A hand lever clamps a drone's folding arm open. Datum: middle of the lever's pin; x outward along the arm, y away from it, z along the pin.

- The 5 mm pin, 28 mm long, is fixed in a lug on the arm, up to 9.3 mm thick. The arm's side lies at y = -26 and stops the lever when it shuts.
- Shut, the lever holds a 10 x 28 mm cross pin at (-12, -2.5). Through an M5 stud in its middle, with a nut 8 mm across flats, springs pull that pin toward -x with 2.24 kN, and 3.1 kN at dead centre. Opened by 50 degrees, the lever must let it go.
- Closing needs 6.2 N m at worst; the hand may give 120 N.
- A bought index plunger (M8 body, 5 mm pin) rides in the lever and snaps into the lug at (1, -13.5).
- The arm slopes 16.9 degrees toward +z. Rotor blades sweep past on the -z side, so the lever must keep to the arm.
- Rain, gloves. One per aircraft, 40,000 a year.

The lever has to grip a pin, straddle a lug and clear the blades, so I make it as one A380 die casting: a channel, open toward the arm, 28.6 mm wide.

Each cheek ends in a claw with a 10.5 mm slot for the cross pin. The cheeks are about 9 mm thick there, so 1.55 kN on each presses with about 17 MPa. Shut, the cross pin lies 2.5 mm past centre, and the springs hold the lever closed.

From 14 mm beyond its pin the handle bends 16.9 degrees toward +z and follows the arm, away from the blades. It reaches 145 mm, because friction more than doubles the 6.2 N m: at worst the claws press on the cross pin with about 2.7 kN, and slide on it 17 mm from the lever's pin. At a coefficient of 0.15, which needs grease, that adds 6.9 N m, and the lever's own pin 1 N m. On a 94 mm handle, even held 9 mm from its end, the sum of 14.1 N m would take 166 N, 46 N more than the hand may give. On this one the heel of a gloved hand presses about 20 mm from the end, at 125 mm, and needs 113 N. The claws and the lever's pin are greased at assembly, and must be kept greased. The handle's walls thin to about 4 mm, and it narrows toward the tip.

After casting, the pin's bore is reamed to 5.1 mm, and M8 is tapped through the cheeks for the plunger.

CAD program (CadQuery, mm):

```python
"""Rear right lock lever."""

import math
import cadquery as cq

DRAFT = 1
ROOT_SIDE = 66
LOCK_PIN_D, LOCK_PIN_L = 10, 28
LEVER_AT, CRANK = (40, 92), (-12, -2.5)  # the lock pin lies 2.5 past centre
LEVER_L = 145  # lets a hand shut it against the friction in the greased claws
LEVER_PIN = 5
LEVER_KINK = 14
LEVER_TAPER = 7
PLUNGER_THREAD = 8
SAFETY_AT = (1, -13.5)  # from the lever's pin
LUG_HALF = 4.5
ARM_RISE = -16.9  # the rear arm's slope in degrees


def slope(angle):
    return math.tan(math.radians(angle))


def span(x0, x1, y0, y1):
    return [(x0, y0), (x1, y0), (x1, y1), (x0, y1)]


def outline(points, inset):
    """The corners of a counterclockwise polygon, drawn in by inset on all sides."""
    corners = [cq.Vector(*p) for p in points]
    normals = [(b - a).normalized().cross(cq.Vector(0, 0, 1)) for a, b in zip(corners, corners[1:] + corners[:1])]
    moved = [
        corner - (n0 + n1) * (inset / (1 + n0.dot(n1)))
        for corner, n0, n1 in zip(corners, normals[-1:] + normals[:-1], normals)
    ]
    return [(p.x, p.y) for p in moved]


def prism(points, z0, z1, draft=DRAFT):
    """The outline at z0, drawn out to z1 and narrowing by the draft; sketched in (x, z), with its normal along -y."""
    return (
        cq.Workplane("XZ", origin=(0, -z0, 0))
        .polyline(points)
        .close()
        .workplane(offset=z1 - z0)
        .polyline(outline(points, abs(z1 - z0) * slope(draft)))
        .close()
        .loft(ruled=True)
    )


def block(points, half):
    return cq.Workplane("XY").polyline(points).close().extrude(half, both=True)


LEVER_HALF = LOCK_PIN_L / 2 + 0.3
CLAW_X = CRANK[0] - LOCK_PIN_D / 2


def claw_slot():
    """The lock pin's way into the claws; it ends round."""
    floor, back = CRANK[1] - LOCK_PIN_D / 2 - 0.2, CLAW_X + LOCK_PIN_D + 0.4
    way = block([(CLAW_X + 0.09, floor), (back, floor), (back + 0.4, 14), (CLAW_X - 0.29, 14)], LEVER_HALF)
    mouth = block([(CRANK[0], 0), (back, 0), (back + 4, 8), (CRANK[0], 8)], LEVER_HALF)
    return way.edges("|Z").edges("<Y").fillet(LOCK_PIN_D / 2).union(mouth)


def handle_plan(start, half, rise):
    """The lever seen from outside; its handle narrows, and follows an arm that droops."""
    tip = LEVER_L + 2
    line = [(start, 0, half), (LEVER_KINK, 0, half), (tip, (tip - LEVER_KINK) * slope(rise), half - LEVER_TAPER)]
    return [(x, z - h) for x, z, h in line] + [(x, z + h) for x, z, h in reversed(line)]


def lever_skin(rise):
    foot = ROOT_SIDE - LEVER_AT[1]
    plan = handle_plan(-30, LEVER_HALF, rise)
    profile = [
        (-27, 0), (-25, -9), (-15.5, -20.5), (15, -20.5), (18, foot), (23, foot),
        (34, -13), (LEVER_L - 6, -5), (LEVER_L, 0), (LEVER_L - 2, 7), (-25, 7),
    ]
    return (
        prism(plan, 0, 1 - foot)
        .union(prism(plan, 0, -8))
        .intersect(block(profile, 50))
        .cut(claw_slot())
    )


def lever_casting(rise):
    """A channel, open toward the arm. A claw on each cheek draws the lock pin in as the lever shuts."""
    gap, slot = LEVER_HALF - 4, LUG_HALF + 0.4
    return (
        lever_skin(rise)
        .cut(prism(handle_plan(9, gap, rise), -3.5, 27, draft=-DRAFT))
        .cut(prism(span(-29, 11, -slot, slot), -7.5, 27, draft=-0.6))
    )


pin_hole = cq.Workplane("XY").circle((LEVER_PIN + 0.1) / 2).extrude(LEVER_HALF + 0.5, both=True)
safety_hole = cq.Workplane("XY").center(*SAFETY_AT).circle(PLUNGER_THREAD / 2).extrude(LEVER_HALF + 0.5, both=True)

result = lever_casting(-ARM_RISE).cut(pin_hole).cut(safety_hole)
```
